Clamp for a wiping blade: a floor-cleaning robot's curved rubber blade has to be held evenly against its backing, and changed by the cleaner's own staff.

Interfaces, with the floor as z = 0 and the robot's centre as x = 0:
- The rubber's outer face is an arc of 568 mm radius, bulging toward the clamp. Its top edge is at z 48.
- Behind the 4 mm rubber is a 4 mm metal rib with M4 threads, reaching to x ±370 and down to z 24.
- The threads are radial, at z 37 and x -340, -180, 40, 180, 340 on the rib's face. The screws are M4 × 10.
- The rubber below must bend freely.

A snag can drag on the blade with 1,130 N. Dirty water and detergent. 300 a year.

Screws alone would pinch the rubber at five points, so a band spreads their grip along the blade. It is an 8 mm strip of stainless 304, laser-cut with its 4.5 mm holes and rolled to lie on the rubber at 568 mm radius.

With 8 mm of band, 4 of rubber and 4 of rib, a 16 mm screw just fills the thread and doesn't stick out in front. The brief's M4 × 10 would end in the rubber, so M4 × 16 screws are asked of the rib's designer.

The band is 22 mm high, from z 26 to 48. That puts the screws on its middle line, brings it level with the blade's top edge and keeps it 2 mm above the rib's lower edge. Measured on the rib's face, it ends at x ±360, 10 mm short of the rib at each side.

A snag drags the rubber back against the band, so it pulls along the screws and bends the band between them. Midway in the widest gap, 220 mm, 1,130 N bends it with about 40 N·m. On a flat strip of 22 × 2 mm that would be some 2,700 MPa, where 304 yields at about 210, and the strip's curve would take up only part of it: it would bend and let go of the rubber. At 8 mm thick, the band takes about 170 MPa.

Its ends are kept short for the same reason. If they reached as far as the rib, they would stand out 39 mm past the last screws. A snag there would bend the band with 44 N·m across a hole, where 17.5 mm of its height is left, and that is about 240 MPa. Standing out 26 mm, they take 29 N·m and about 160 MPa.

The screws hold. If one takes the whole drag, and the lever over the band's top edge doubles it, 2,260 N pulls on 8.8 mm² with 257 MPa; stainless screws of class 70 yield at 450.

CAD program (build123d, mm):

```python
"""Rear band."""

import math
from build123d import *

UP = (0, 0, 1)
LEFT = (1, 0, 0)
FORE = (0, -1, 0)
AFT = (0, 1, 0)
CLEAR = {3: 3.4, 4: 4.5, 5: 5.5, 6: 6.6, 8: 9, 10: 11}  # clearance holes, ISO 273 medium
BLADE_T = 4
STRAP_T = 8  # it carries a snag's drag from screw to screw
FRONT_ARC, REAR_ARC = (-374, 704), (-186, 564)  # centre y and radius of the faces that the blades lie on
RIB_Z = (24, 52)
RIB_X = 370
BAND_SCREW_X = (-340, -180, 40, 180, 340)
BAND_SCREW_Z = 37


def at(x, y, z, way=UP, across=None):
    """A place whose z axis points that way."""
    return Plane((x, y, z), across or (LEFT if abs(Vector(way).normalized().X) < 0.7 else AFT), way).location


def outline(points, plane=Plane.XY, inset=0):
    """A polygon of (u, v) or (u, v, corner radius)."""
    with BuildSketch(plane) as shape:
        Polygon(*[p[:2] for p in points], align=None)
        for u, v, r in (p for p in points if len(p) > 2):
            fillet(shape.vertices().sort_by_distance((u, v, 0))[0], r)
        if inset:
            offset(amount=-inset, kind=Kind.INTERSECTION)
    return shape.sketch


def boss(d, z0, z1, places=((0, 0),), mode=Mode.ADD):
    """Cylinders from z0 to z1 at points or places."""
    with Locations(*places), Locations((0, 0, (z0 + z1) / 2)):
        Cylinder(d / 2, abs(z1 - z0), mode=mode)


def bore(d, z0, z1, places=((0, 0),)):
    boss(d, z0, z1, places, Mode.SUBTRACT)


def arc_angle(arc, x):
    return math.degrees(math.asin(x / arc[1]))


def on_arc(arc, x, out):
    """A screw's place on a squeegee arc, out from the rib's face; it points the way that out does."""
    return Pos(0, arc[0], BAND_SCREW_Z) * Rot(0, 0, -arc_angle(arc, x)) * at(0, arc[1] + out, 0, AFT if out > 0 else FORE)


BAND_SCREWS = {arc: [on_arc(arc, x, s * (BLADE_T + STRAP_T)) for x in BAND_SCREW_X] for arc, s in ((FRONT_ARC, -1), (REAR_ARC, 1))}


def curved(arc, r0, r1, z0, z1, x):
    """A strip on a squeegee arc, r0 to r1 out from it, as far as x to each side."""
    turn = arc_angle(arc, x)
    section = Plane((0, arc[0], 0), AFT, LEFT).rotated((0, 0, -turn))
    revolve(outline([(arc[1] + r0, z0), (arc[1] + r1, z0), (arc[1] + r1, z1), (arc[1] + r0, z1)], section), Axis((0, arc[0], 0), UP), 2 * turn)


arc = REAR_ARC
r0 = BLADE_T
r1 = BLADE_T + STRAP_T
z0 = RIB_Z[0] + 2
z1 = RIB_Z[1] - 4
x = RIB_X - 10  # a snag at the band's end has less lever on the last screw hole
hole = CLEAR[4]
notches = ()

with BuildPart() as rolled:
    curved(arc, r0, r1, z0, z1, x)
    bore(hole, -12, 1, BAND_SCREWS[arc])
    for spot in notches:
        with Locations(on_arc(arc, spot, -2) * Pos(0, -BAND_SCREW_Z)):
            Box(6, 16, 10, mode=Mode.SUBTRACT)

result = rolled.part
```
